A plastic pump impeller needs a centre that joins it to a stainless shaft under water. The shaft ends in a seat 9 mm in diameter and 12.5 mm long below a 12 mm shoulder, with a 3 x 3 x 10 mm key whose top is 5.7 mm from the axis. Below the seat an M8 nut with a 16 mm washer pulls the hub up to the shoulder. The impeller is moulded round the upper 8 mm and must neither turn nor slide on it; water enters through a 28 mm eye around the hub, so it should stay slim. The drive is 0.62 N m at 2,800 rpm. We need 4,000 a year.

The nut must clamp metal only, because plastic in that joint would creep and let it loosen. So the hub is 13 mm long, 0.5 mm more than the shaft's seat, and it bears on shoulder and washer by itself.

The torque puts 0.62 / 0.0045 = 138 N on the key. Over 1.2 mm of height and the key's 7 mm straight length that is 16 MPa, which free-cutting brass carries easily, and brass does not rust.

At 16 mm outside, 1.9 mm of wall remains at the keyway's corners. A knurl stops the plastic from turning. A groove 2 mm wide, 14.4 mm across at its floor, stops it from sliding; it still leaves 1.1 mm at those corners. A hub made smooth would hold the impeller against turning by the plastic's shrinkage alone. So the upper 7 mm have a straight knurl of 0.8 mm pitch: 63 notches 0.35 mm deep, which leave 1.6 mm at the keyway's corners. The torque puts 0.62 / 0.0078 = 79 N on them. The groove takes 2 mm of their length, and over 63 x 0.35 x 5 = 110 mm2 that is 0.7 MPa, which the plastic carries easily. Below the knurl the hub stays plain, for the mould to close on.

The hub is turned from bar with a reamed bore, and the keyway is broached right through. The knurl is cut, not rolled, so that its crests stay at 16 mm.

The model, in build123d:

```python
"""Impeller hub."""

from build123d import *

DRIVE_D = 9
DRIVE_L = 12.5
KEY = 3
KEYWAY_TOP = 5.9
HUB_D = 16
HUB_L = DRIVE_L + 0.5
HUB_GROOVE = (14.4, 2, 5)
KNURL_L = 7
NOTCHES = 63  # a pitch of 0.8
NOTCH_DEEP = 0.35
DOWN = (Align.CENTER, Align.CENTER, Align.MAX)
CUT = Mode.SUBTRACT


def turned(*outline):
    """A solid of revolution about Z, from (radius, z) corners."""
    with BuildPart() as body:
        with BuildSketch(Plane.XZ):
            Polygon(*outline, align=None)
        revolve(axis=Axis.Z)
    return body.part


def ring(bore, outside, high):
    return turned((bore / 2, 0), (outside / 2, 0), (outside / 2, high), (bore / 2, high))


groove, wide, down = HUB_GROOVE
with BuildPart() as hub:  # knurled and moulded in; the nut clamps it, and no plastic, against the shaft's shoulder
    Cylinder(HUB_D / 2, HUB_L, align=DOWN)
    with Locations((0, 0, -down)):
        add(ring(groove, HUB_D + 1, wide), mode=CUT)
    with BuildSketch():  # straight knurl
        with PolarLocations(HUB_D / 2, NOTCHES):
            RegularPolygon(NOTCH_DEEP, 4)
    extrude(amount=-KNURL_L, mode=CUT)
    Hole(DRIVE_D / 2)  # 9 H7
    Box(KEYWAY_TOP, KEY, HUB_L, align=(Align.MIN, Align.CENTER, Align.MAX), mode=CUT)

result = hub.part
```
